In a welding gun's air cylinder, this rod takes the push of the pistons, 4.8 kN, out to a clevis. The front piston's face and the clevis's back face are 292 mm apart. The clevis has an M20 x 1.5 thread, 24 mm deep to its slot. From the piston an M16 x 1.5 stud reaches 20 mm forward and clamps the piston against the rod's end. The rod slides at 300 mm/s through a 32 mm bronze bush and a scraper. When it is fully drawn in, only 12 mm remain between the scraper's lip and the clevis. Spatter falls near it, and 60 are made a year.

The front end is the weak section. In the relief behind the M20 thread 17.75 mm remain, and 4,800 / 247 = 19 MPa, so strength is no worry. Wear and spatter settle the rest: 42CrMo4 bar, ground and hard chromed, at 31.92 mm for a running fit in the bush.

The back end is flat, since it is the shoulder that clamps the piston. Its tapped hole is 24 mm deep, so the 20 mm stud never bottoms before the piston is tight. A wall of 8 mm is left round it.

The clevis has to be tightened against something. Two flats, 27 mm across and 8 mm long, sit right behind its face. They fit in the 12 mm that stay outside, so their edges never reach the scraper's lip.

CAD program (build123d, mm):

```python
"""Piston rod."""

from math import radians, tan
from typing import NamedTuple
from build123d import *

CLEVIS_REACH = 210  # trunnion to clevis pin
LEAD = 0.5
DRILL_POINT = 118
M16_FINE = (16, 1.5)
M20_FINE = (20, 1.5)
G_1_8 = (9.7, 0.907)
NPT_1_8, NPT_1_4 = (10, 0.941), (13.3, 1.411)  # 1/8-27 and 1/4-18: straight NPSF ports, which take NPT fittings
PIPE_TAP_DRILLS = {NPT_1_8: 8.8, NPT_1_4: 11.5, G_1_8: 8.8}
CLEVIS_BACK = 60
RETURN_PORT = -294
ROD_D = 32
ROD_PLAY = 0.08
STROKE_BACK = 117
PISTON_L = 15
PISTON_WEB = 8
PARTITION_BODY = 16
PAD = (52, 72, 4)
RELIEF_L = 3
NOSE_THREAD_L = 28
ROD_THREAD_L, ROD_FLATS, ROD_FLAT_L = 25, 27, 8
UP = (0, 0, 1)
FRONT_PISTON = RETURN_PORT + PARTITION_BODY + PAD[2] + STROKE_BACK + PISTON_L
PISTON_ROD_L = CLEVIS_REACH - CLEVIS_BACK - FRONT_PISTON
FOOTED = (Align.CENTER, Align.CENTER, Align.MIN)


def outline(corners, plane=Plane.XY):
    """A sketch through corners (x, y), or (x, y, radius) where they are rounded."""
    with BuildSketch(plane) as sketch:
        Polygon(*[c[:2] for c in corners], align=None)
        for x, y, r in (c for c in corners if len(c) == 3):
            fillet(sketch.vertices().sort_by_distance((x, y, 0))[0], r)
    return sketch.sketch


def half_section(corners, plane=Plane.XY):
    """The sketch of a turned shape about the plane's z: corners (diameter, z), or (diameter, z, chamfer)."""
    points = []
    for before, corner, after in zip(corners[-1:] + corners, corners, corners[1:] + corners[:1]):
        here = Vector(corner[0] / 2, corner[1])
        if len(corner) == 3:
            points += [here + (Vector(c[0] / 2, c[1]) - here).normalized() * corner[2] for c in (before, after)]
        else:
            points.append(here)
    return outline([(p.X, p.Y) for p in points], Plane(plane.origin, plane.x_dir, -plane.y_dir))


def turn(corners, plane=Plane.XY, mode=Mode.ADD):
    revolve(half_section(corners, plane), Axis(plane.origin, plane.z_dir), mode=mode)


def point_of(d):
    return d / 2 / tan(radians(DRILL_POINT / 2))


def tap_drill(thread):
    return PIPE_TAP_DRILLS.get(thread, round((thread[0] - thread[1]) * 20) / 20)


class Bore(NamedTuple):
    """A drilled hole, which may be tapped, reamed or countersunk."""

    at: tuple
    along: tuple
    d: float
    depth: float
    thread: tuple = None
    tap_depth: float = 0
    reamed: bool = False
    sink: float = 0


def tapped(at, along, thread, tap_depth, depth=None):
    return Bore(at, along, tap_drill(thread), depth or tap_depth + 3 * thread[1], thread, tap_depth, sink=thread[0] + 2 * LEAD)


def bore_room(b):
    mouth = b.thread[0] if b.thread else b.d
    wall = [(b.sink, 0), (mouth, (b.sink - mouth) / 2)] if b.sink else [(mouth, 0)]
    if b.thread:
        wall += [(mouth, b.tap_depth), (b.d, b.tap_depth)]
    with BuildPart() as room:
        turn([(0, -1), (wall[0][0], -1), *wall, (b.d, b.depth), (0, b.depth + point_of(b.d))])
    return room.part.moved(Location(Plane(b.at, z_dir=b.along)) * Rot(0, 0, 45))


def drill(*bores):
    add([bore_room(b) for b in bores], mode=Mode.SUBTRACT)


def threaded_step(thread, start, end):
    """Corners of an outside thread from its chamfered start to the relief before its shoulder."""
    d, pitch = thread
    relief, run_out = d - 1.5 * pitch, end - RELIEF_L * (1 if end > start else -1)
    return [(d, start, 1), (d, run_out), (relief, run_out), (relief, end)]


ROD_BORE = tapped((0, 0, 0), UP, M16_FINE, NOSE_THREAD_L - PISTON_WEB + 4)

d, end = ROD_D - ROD_PLAY, PISTON_ROD_L + ROD_THREAD_L
with BuildPart() as part:
    turn([(0, 0), (d, 0, LEAD), (d, PISTON_ROD_L, 3 * LEAD), *reversed(threaded_step(M20_FINE, end, PISTON_ROD_L)), (0, end)])
    with Locations(*[(0, s * (ROD_FLATS + ROD_D) / 2, PISTON_ROD_L - ROD_FLAT_L) for s in (1, -1)]):  # spanner flats
        Box(ROD_D, ROD_D, ROD_D, align=FOOTED, mode=Mode.SUBTRACT)
    drill(ROD_BORE)

result = part.part
```
